A dust filter in a stiff frame, 345 square and 10 thick, slides by hand over a flat steel seat on top of a ceiling fan unit. This part stands along one edge of it, to guide it and keep it down; the same part also serves as its end stop. From the filter's edge in its middle position, two M4 threads lie 13 outward, 120 apart. The filter needs 2 of side play, and people push it in up to 4 mm off line. A foam pad 2 thick, stuck under some of these parts, has to be squeezed by a quarter against the frame, so that two pads hold a filter with about 10 N. It is washed monthly, and the unit is wiped with isopropanol. We use 12,000 a year.

Twelve thousand a year pays for a progressive die, which pierces, notches, flares and bends the strip in one pass. The load is only about 10 N, so 0.8 galvanised steel is enough, powder coated against wiping.

The section is a Z. Its foot, 20 wide, takes the two screws; the upright guides the filter and serves as the stop; the top reaches 10 inward, 8 of it over the frame. Underneath is 11.5 of height: the 10 frame and 1.5 for the pad, which is the quarter squeeze asked for.

Each end of the upright flares outward at 30° over 5 mm. With the 2 of play, that catches a filter up to 4.9 off line.

The part in FreeCAD (millimetres):

```python
"""Retaining lip. y = 0 is the upright's inner face, 2 outward from the filter's edge in its middle position; z = 0 is the seat."""

from math import cos, radians, tan

import FreeCAD as App
import Part
from FreeCAD import Vector

SHEET = 0.8
M4_HOLE = 4.5
PREFILTER_RAIL = 10
CLIP_L = 140
CLIP_FOOT = 20
CLIP_LIP = 10
FLARE, FLARE_ANGLE = 5, 30  # each end of a lip leads in a prefilter that is up to 4.9 aside
CLIP_H = PREFILTER_RAIL + 1.5  # under the lip
CLIP_HOLES = [(-60, 11), (60, 11)]


def folded(points, normal, t, radius=None):
    """The section of a sheet along its middle line."""
    radius = radius or 1.5 * t
    edges = []
    for path in (points, points[::-1]):
        start = path[0] + normal.cross(path[1] - path[0]).normalize() * (t / 2)
        for a, b, c in zip(path, path[1:], path[2:]):
            u = (b - a).normalize()
            v = (c - b).normalize()
            turn = u.getAngle(v)
            setback = radius * tan(turn / 2)
            centre = b + (v - u).normalize() * (radius / cos(turn / 2))
            p = b - u * setback + normal.cross(u) * (t / 2)
            q = b + v * setback + normal.cross(v) * (t / 2)
            middle = centre + (b - centre).normalize() * (p - centre).Length
            edges.append(Part.LineSegment(start, p).toShape())
            edges.append(Part.Arc(p, middle, q).toShape())
            start = q
        across = normal.cross(path[-1] - path[-2]).normalize() * (t / 2)
        edges.append(Part.LineSegment(start, path[-1] + across).toShape())
        edges.append(Part.LineSegment(path[-1] + across, path[-1] - across).toShape())
    return Part.Face(Part.Wire(edges))


def holes(points, d):
    return [Part.makeCylinder(d / 2, SHEET + 2, Vector(x, y, -1)) for x, y in points]


mid = SHEET / 2
flare = [(CLIP_L / 2 + mid + x, mid + x * tan(radians(FLARE_ANGLE))) for x in (0, FLARE)]

profile = [(CLIP_FOOT, mid), (mid, mid), (mid, CLIP_H + mid), (-CLIP_LIP, CLIP_H + mid)]
clip = folded([Vector(-CLIP_L / 2, y, z) for y, z in profile], Vector(1, 0, 0), SHEET)
clip = clip.extrude(Vector(CLIP_L, 0, 0))

profile = [(-x, y) for x, y in reversed(flare)] + flare
wall = folded([Vector(x, y, 2 * SHEET) for x, y in profile], Vector(0, 0, 1), SHEET)
wall = wall.extrude(Vector(0, 0, CLIP_H - 3 * SHEET))

clip = clip.fuse(wall).removeSplitter()
clip = clip.cut(holes(CLIP_HOLES, M4_HOLE))

result = clip
Part.show(result)
```
